- Closes the gear case in a toy robot's foot and holds the gears in place. 200,000 a year, two in each robot.
- Datum: the wheel axle; y rearward, z up, d into the case from its rim.
- Case rim, 1.2 mm wide. Corners, with radius: (-51.5, 1.5) 3.6; (-28, -4.6) 8; (9.6, -11.5) 9.5; (9.6, 10) 8; (-7, 24) 4; (-22, 27.6) 6; (-42, 28.5) 6; (-48, 22.5) 6.
- Case bosses, 4.5 mm, flush with the rim at (-30, 1.2) and (-18.5, 20.8). They take 2.2 x 6.5 mm tapping screws.
- Gears on 2 mm pins at (-26, 12), (-18, 6) and (-8, 6), ending at d = 5.5, 3 and 0.5. The pins' ends reach d = -0.6.
- Axle, 2 mm, passing through; its gear ends at d = 0.5.
- Foot pegs, 3.7 mm, pass at (-46.3, 6.3) and (-9.5, 19).
- Outside, a 24 mm wheel turns about the axle at d = -1.45.

The turning wheel leaves 1.45 mm outside the rim. A 1.2 mm plate uses that up but for 0.25 mm, so nothing may stand proud near the axle. The two screws go into the case's bosses, about 28 and 30 mm away, well outside the wheel's 12 mm radius.

The gears end at different depths. Posts of 3.9 mm rise to 0.15 mm short of each one, which sets its end play without washers. Holes of 2.1 mm in them take the pins and stop at d = -0.7, leaving 0.5 mm of plate, so a pin can't work its way out into the wheel. The axle's hole is 2.2 mm and runs right through as a plain bearing.

A low rib, 0.6 mm high, fits inside the case's wall and keeps the lid's holes in line with those of the case. It is cut away round the axle's gear and notched beside the front peg; it passes clear of the bosses and the other peg.

Moulded ABS suits these light loads.

CAD program (OpenSCAD, mm):

```openscad
// Gear lid. X is y + 25 and Y is z + 12, so the wheel axle stands at (25, 12); Z is d.

$fn = 96;
eps = 0.01;

RIB_DRAFT = 0.6;  // degrees, ribs and bosses
LEAD_IN = 0.3;
CLEAR_D = 2.5;
BOSS_D = 4.5;
PIN_D = 2;  // steel pins and axles
GEAR_W = 2;
AXLE_GEAR_W = 2.4;
PINION_W = 3;
GEAR_STEP = 2.5;
HUB_D = 3.9;
WHEEL_D = 24;
GEARS_AT = [[-1, 24], [7, 18], [17, 18]];
AXLE_AT = [25, WHEEL_D / 2];
CASE_WALL = 1.2;
CASE_ROOM = 11;
CASE = [  // x, y, corner radius
    [-26.5, 13.5, 3.6], [-3, 7.4, 8], [34.6, 0.5, 9.5], [34.6, 22, 8],
    [18, 36, 4], [3, 39.6, 6], [-17, 40.5, 6], [-23, 34.5, 6]
];
CASE_SCREWS = [[-5, 13.2], [6.5, 32.8]];
CASE_MOUNTS = [[-21.3, 18.3], [15.5, 31]];
MOUNT_D = 3.8;

// of the four wheels, from the case's parting
GEAR_FACES = [for (k = [0:2]) CASE_ROOM - 0.5 - GEAR_STEP * k, AXLE_GEAR_W + 0.5];
ends = [
    for (k = [0:2]) GEAR_FACES[k] - GEAR_W - PINION_W - 0.15,
    GEAR_FACES[3] - AXLE_GEAR_W - 0.15
];

function xy(p) = [p[0], p[1]];
function unit(v) = v / norm(v);

// The centre of the arc with radius r that rounds corner p between o and q.
function arc_centre(o, p, q, r) =
    let (a = unit(o - p), b = unit(q - p), half = acos(a * b) / 2)
    p + unit(a + b) * r / sin(half);

// The case's rounded outline, moved inward.
module outline(by = 0) {
    n = len(CASE);
    hull()
        for (i = [0:n - 1])
            translate(arc_centre(xy(CASE[(i + n - 1) % n]), xy(CASE[i]), xy(CASE[(i + 1) % n]), CASE[i][2]))
                circle(r = CASE[i][2] - by);
}

// A round boss of diameter d at its end that thickens toward the lid.
module post(at, d, end) {
    translate([at[0], at[1], -eps])
        cylinder(h = end + eps, r1 = d / 2 + end * tan(RIB_DRAFT), r2 = d / 2);
}

module pin(at, d, z0, z1) {
    translate([at[0], at[1], z0])
        cylinder(h = z1 - z0, d = d);
}

// A bore with a lead-in at its mouth.
module eased(at, d, floor_z, mouth, lead = LEAD_IN) {
    translate(at)
        rotate_extrude()
            polygon([
                [0, floor_z],
                [d / 2, floor_z],
                [d / 2, mouth - lead],
                [d / 2 + lead + 0.05, mouth + 0.05],
                [0, mouth + 0.05]
            ]);
}

// The rim that locates the lid in the case, open around the wheel and the bosses.
module rim() {
    translate([0, 0, -eps])
        linear_extrude(0.6 + eps)
            difference() {
                outline(CASE_WALL + 0.1);
                outline(CASE_WALL + 1.1);
                translate(AXLE_AT) circle(d = 22);
                for (at = CASE_SCREWS) translate(at) circle(d = BOSS_D + 1);
                for (at = CASE_MOUNTS) translate(at) circle(d = MOUNT_D + 1);
            }
}

// Z runs into the case.
module gear_lid() {
    difference() {
        union() {
            translate([0, 0, -CASE_WALL])
                linear_extrude(CASE_WALL)
                    outline();
            rim();
            for (k = [0:2]) post(GEARS_AT[k], HUB_D, ends[k]);
            post(AXLE_AT, HUB_D, ends[3]);
        }
        for (k = [0:2]) eased(GEARS_AT[k], PIN_D + 0.1, -0.7, ends[k], lead = 0.4);
        eased(AXLE_AT, PIN_D + 0.2, -2, ends[3]);
        for (at = CASE_SCREWS) pin(at, CLEAR_D, -2, 2);
        for (at = CASE_MOUNTS) pin(at, MOUNT_D + 0.2, -2, 2);
    }
}

gear_lid();
```
